Four of these hold a 0.8 kg touchscreen in a cut-out in a 1.5 mm sheet-steel door, drawing its bezel flat against the painted outside. The screen's body passes through the cut-out with 0.2 mm to spare. In its flat side walls are M4 threads, 10 mm deep, whose axes lie 8 mm behind the door's inner face and parallel to it. The clamp must bear on that inner face, take up differences in sheet and paint, and stay tight while the door is swung. It is fitted from inside the door with hand tools. The yearly need is 160.

A fixed hook would need the door's thickness to be exact, so the clamp is a small block that carries its own adjusting screws. One M4 screw through a 4.5 mm hole fastens it to the screen's side. Two M4 threads cross the block, 7 mm to either side of that hole, and their set screws push on the door. Being symmetrical, equal pushes do not turn the block about its fixing screw.

The block is 22 × 12 × 8 mm. Set on the screen's thread, it stands 2 mm clear of the door, and the set screws bridge that gap. The 8 mm thickness leaves 2 mm of metal on each side of the cross threads.

The outline is laser cut from 6061-T6 plate, then drilled and tapped in a jig and tumbled to take off the edges.

The part in OpenSCAD (millimetres):

```openscad
// Screen clamp. Its two jack screws pinch the door against the screen's bezel

$fn = 96;

SCREEN_CLAMP = [22, 12];
SCREEN_CLAMP_T = 8;
SCREEN_CLAMP_N = 8;
JACK_X = 7;
JACK_D = 4;
CORNER_R = 1;
CLEARANCE_M4 = 4.5;
eps = 0.01;

module hole(d, z0, z1) {
    translate([0, 0, z0])
        cylinder(d = d, h = z1 - z0);
}

module pad(size, h, r) {
    linear_extrude(height = h)
        offset(r = r)
            square([size[0] - 2 * r, size[1] - 2 * r], center = true);
}

module clamp() {
    difference() {
        pad(SCREEN_CLAMP, SCREEN_CLAMP_T, CORNER_R);
        hole(CLEARANCE_M4, -eps, SCREEN_CLAMP_T + eps);
        for (x = [-JACK_X, JACK_X])
            translate([x, 0, SCREEN_CLAMP_T / 2])
                rotate([-90, 0, 0])
                    hole(JACK_D, -SCREEN_CLAMP_N, SCREEN_CLAMP_N);
    }
}

clamp();
```
